Fifty times a year, a dancing robot needs a cover for its upper chest that lets in cooling air, lets out a speaker's sound and shows a light strip. Measured from the waist's pitch axis (x forward, z up, y from the middle), it is held from behind through a plate whose front face is at x = 45 mm, with 3.4 mm holes at y = ±58, z = 206 and 236; below it a belly cover ends at z = 186, at the sides flank covers fill the space up to z = 254 and forward to x = 44, and a back cover meets it at x = 4. The arms' brackets turn within 74 mm circles about x = 4, z = 290, the neck's 82 mm ball sits at x = 4, z = 341, turns by 60° and nods by 25° with the 78 mm neck above it, which leans 7° forward, and the light strip is 7 mm wide and runs up the middle from z = 242.5 to 335.5.

The shell is nearly 200 mm wide and curved both ways, and 50 a year don't justify a mould. It is printed upright in ABS filament with a 2.4 mm wall, then painted.

Its edges follow the neighbours. Seams of 0.6 mm part it from the back and flank covers, 76 mm armholes leave 1 mm round the arms' brackets, and the collar leaves about 5 mm before the neck's ball and 15 mm beside it, with more cut away where the neck tips forward. The program's 88 mm bore cuts nothing there, as the shell's hollow is already wider.

Beside the neck the wall falls short of 2.4 mm, as its two faces run together toward the top. A collar that reached z = 346 would thin to about 0.3 mm at its edge, less than one printed line, and the neck would strike that edge by a few tenths of a millimetre when it nods fully while turned a little over 50°. So the edge is cut flat at z = 342 from x = 45 backward. That clears the neck, and leaves about 1.2 mm of wall. The back cover's designer is asked to end its collar at z = 342 too, 4 mm lower, so that the two edges meet level.

The lower edge is cut back over about 115 mm, so that a slot 6 mm high in the middle opens above the belly cover for air and sound. The light strip sits in a 7.2 mm slot.

No screw shows from the front. Four 8 mm posts reach back to the plate and take thread-forming screws in 2.3 mm holes, 10 mm deep. They are drawn 0.1 mm short, as prints come out that much proud.

The part in FreeCAD (millimetres):

```python
"""Chest plate."""

import math
import FreeCAD as App
import Part
from FreeCAD import Vector

SHOULDER_X = 4
SHOULDER_Z = 290
NECK_X = 4
NECK_Z = 341
RANGE = {"neck pitch": (-25, 25)}
TAPPING_PILOT = {2.9: 2.3}
CAGE_X = 41
CAGE_T = 4
CHEST_SCREWS = [(y, z) for y in (-58, 58) for z in (206, 236)]
WALL = 2.4
SEAM = 0.6
TRUNK_ROWS = [(z, -y, y, back, front, n, 0) for z, y, back, front, n in
              ((6, 56, -76, 82, 3), (26, 75, -94, 89, (3.1, 3.8)), (60, 87, -104, 92, (3.4, 4.2)), (120, 92, -104, 94, (3.7, 4.2)), (190, 95, -99, 94, 3.8), (245, 98, -89, 87, 3.6),
               (292, 98, -74, 70, 3.4), (320, 94, -60, 59, 3.2), (335, 70, -51, 53, 2.5), (348, 48, -44, 52, 2))]
CHEST_Z = 186  # the slot under the chest
FLANK = [(40, 60), (44, 254, 30)]  # the flank's front edge, up to its rounded top corner
COLLAR_D, COLLAR_Z, ARMHOLE_D = 88, 342, 76  # any higher, the wall beside the neck thins away and the neck strikes it
CHEST_LIGHT = (7, 246, 332)  # width, from z to z
NECK_D = 78
NECK_LEAN = 7
WAY = {"x": Vector(1, 0, 0), "y": Vector(0, 1, 0)}
FAR = 400


def spline(points, start, end):
    """A cubic spline through points at parameters 0, 1, 2..., with the given derivatives at its ends."""
    last = len(points) - 1
    ratios, parts = [0], [start]
    for k in range(1, last):
        ratio = 1 / (4 - ratios[-1])
        parts.append(((points[k + 1] - points[k - 1]) * 3 - parts[-1]) * ratio)
        ratios.append(ratio)
    slopes = [end]
    for ratio, part in zip(ratios[::-1], parts[::-1]):
        slopes.append(part - slopes[-1] * ratio)
    slopes = slopes[::-1]
    poles = [points[0], points[0] + start / 3]
    for k in range(1, last):
        poles.append((points[k] + slopes[k] / 3) * 2 - (points[k + 1] - slopes[k + 1] / 3))
    poles += [points[-1] - end / 3, points[-1]]
    curve = Part.BSplineCurve()
    curve.buildFromPolesMultsKnots(poles, [4] + [1] * (last - 1) + [4], [float(k) for k in range(last + 1)], False, 3)
    return curve.toShape()


def section(z, y0, y1, x0, x1, n, mid):
    """The outline at height z: y0 to y1 wide at mid, x0 to x1 deep. n: 2 an ellipse, 3 full, 6 nearly square; (front, back)."""
    y, half, edges = (y0 + y1) / 2, (y1 - y0) / 2, []
    for high, power in zip((x1 - mid, x0 - mid), n):
        fine = []
        for k in range(401):
            t = k * math.pi / 400
            rise = abs(math.sin(t)) ** (2 / power) if 0 < k < 400 else 0
            fine.append(Vector(mid + high * rise, -y - half * math.copysign(abs(math.cos(t)) ** (2 / power), math.cos(t)), z))
        run = [0]
        for a, b in zip(fine, fine[1:]):
            run.append(run[-1] + (b - a).Length)
        points, i = [fine[0]], 0
        for k in range(1, 12):
            s = run[-1] * k / 12
            while run[i + 1] <= s:
                i += 1
            points.append(fine[i] + (fine[i + 1] - fine[i]) * ((s - run[i]) / (run[i + 1] - run[i])))
        points.append(fine[-1])
        way = Vector(math.copysign(run[-1] / 12, high), 0, 0)
        edges.append(spline(points, way, way * -1))
    return Part.Wire(edges)


def even(rows):
    """Rows at even steps, on curves that pass through the given ones and never overshoot them: a loft through uneven sections bulges."""
    flat = [(*r[:5], *(r[5] if isinstance(r[5], tuple) else (r[5], r[5])), r[6]) for r in rows]
    steps = [math.hypot(b[0] - a[0], max(abs(v - u) for u, v in zip(a[1:5], b[1:5]))) for a, b in zip(flat, flat[1:])]
    rates = [[(v - u) / h for u, v in zip(a, b)] for a, b, h in zip(flat, flat[1:], steps)]
    slopes = [rates[0], *([2 * p * q / (p + q) if p * q > 0 else 0 for p, q in zip(a, b)] for a, b in zip(rates, rates[1:])), rates[-1]]
    out, count = [], min(max(round(sum(steps) / 15), 20), 40)
    for i in range(count):
        s, k = i * sum(steps) / (count - 1), 0
        while k < len(steps) - 1 and s > steps[k]:
            s, k = s - steps[k], k + 1
        t, h = s / steps[k], steps[k]
        r = [(1 + 2 * t) * (1 - t) ** 2 * a + t * (1 - t) ** 2 * h * p + t * t * (3 - 2 * t) * b + t * t * (t - 1) * h * q for a, b, p, q in zip(flat[k], flat[k + 1], slopes[k], slopes[k + 1])]
        out.append((*r[:5], (r[5], r[6]), r[7]))
    return out


def prism(axis, a, b, corners):
    """A prism over a polygon; a third number rounds its corner."""
    points = [Vector(a, c[0], c[1]) if axis == "x" else Vector(c[0], a, c[1]) for c in corners]
    ends, arcs = [], {}
    for k, (p, c) in enumerate(zip(points, corners)):
        if len(c) < 3:
            ends.append((p, p))
            continue
        u = (points[k - 1] - p).normalize()
        v = (points[(k + 1) % len(points)] - p).normalize()
        half = u.getAngle(v) / 2
        reach = c[2] / math.tan(half)
        middle = p + (u + v).normalize() * (c[2] / math.sin(half) - c[2])
        ends.append((p + u * reach, p + v * reach))
        arcs[k] = Part.Arc(ends[-1][0], middle, ends[-1][1]).toShape()
    loop = []
    for k in range(len(points)):
        if k in arcs:
            loop.append(arcs[k])
        loop.append(Part.LineSegment(ends[k][1], ends[(k + 1) % len(points)][0]).toShape())
    return Part.Face(Part.Wire(loop)).extrude(WAY[axis] * (b - a))


def trunk_body(wall=0.0):
    rows = []
    for k, (z, y0, y1, x0, x1, n, mid) in enumerate(TRUNK_ROWS):
        inset = wall * {0: 2.5, 1: 1.2}.get(k, 1)  # keeps the wall's thickness where the hem draws in
        rows.append((z + wall * {0: -1, 7: -0.8, 8: -0.8, 9: 1}.get(k, 0), y0 + inset * 1.1, y1 - inset * 1.1, x0 + inset, x1 - inset, n, mid))
    return Part.makeLoft([section(*r) for r in even(rows)], True, False, False, 8)


def trunk_skin():
    skin = trunk_body().cut(trunk_body(WALL))
    skin = skin.cut(Part.makeCylinder(COLLAR_D / 2, FAR - SHOULDER_Z, Vector(NECK_X, 0, SHOULDER_Z)))
    nod = math.radians(NECK_LEAN + RANGE["neck pitch"][1])
    skin = skin.cut(Part.makeCylinder((NECK_D + 3) / 2, 60, Vector(NECK_X, 0, NECK_Z), Vector(math.sin(nod), 0, math.cos(nod))))  # room to nod
    for side in (1, -1):
        skin = skin.cut(Part.makeCylinder(ARMHOLE_D / 2, FAR - 70, Vector(SHOULDER_X, side * 70, SHOULDER_Z), Vector(0, side, 0)))
    return skin


def flank_zone(more):
    (x0, z0), (x1, z1, r) = FLANK
    lean = (x1 - x0) / (z1 - z0)
    out = more * math.hypot(1, lean)
    return prism("y", -FAR, FAR, [(0, z0), (x0 + out, z0), (x1 + out + lean * more, z1 + more, r + more), (0, z1 + more)])


def chest_light_zone(more):
    width, low, high = CHEST_LIGHT
    r = width / 2 + more
    a, b, c, d = Vector(30, -r, low), Vector(30, r, low), Vector(30, r, high), Vector(30, -r, high)
    edges = [
        Part.Arc(a, Vector(30, 0, low - r), b).toShape(),
        Part.LineSegment(b, c).toShape(),
        Part.Arc(c, Vector(30, 0, high + r), d).toShape(),
        Part.LineSegment(d, a).toShape(),
    ]
    return Part.Face(Part.Wire(edges)).extrude(Vector(FAR - 30, 0, 0))


shell = trunk_skin().common(Part.makeBox(FAR, 2 * FAR, FAR, Vector(SHOULDER_X + SEAM / 2, -FAR, CHEST_Z + SEAM)))
shell = shell.cut(flank_zone(SEAM))
shell = shell.cut(prism("x", 60, FAR, [(-56, CHEST_Z - 1), (56, CHEST_Z - 1), (60, CHEST_Z + 10), (36, CHEST_Z + 6, 60), (-36, CHEST_Z + 6, 60), (-60, CHEST_Z + 10)]))  # air inlet
shell = shell.cut(chest_light_zone(0.1))
shell = shell.cut(prism("y", -FAR, FAR, [(0, COLLAR_Z), (45, COLLAR_Z), (60, COLLAR_Z - 5), (60, FAR), (0, FAR)]))  # blunts the collar's rim

# Blind bosses for 2.9 mm thread-forming screws from inside
seat = CAGE_X + CAGE_T + 0.1  # the print stands 0.1 proud
within = trunk_body(WALL / 2)
for y, z in CHEST_SCREWS:
    shell = shell.fuse(Part.makeCylinder(4, FAR / 4, Vector(seat, y, z), WAY["x"]).common(within))
for y, z in CHEST_SCREWS:
    shell = shell.cut(Part.makeCylinder(TAPPING_PILOT[2.9] / 2, 10, Vector(seat, y, z), WAY["x"]))

result = shell.removeSplitter()
Part.show(result)
```
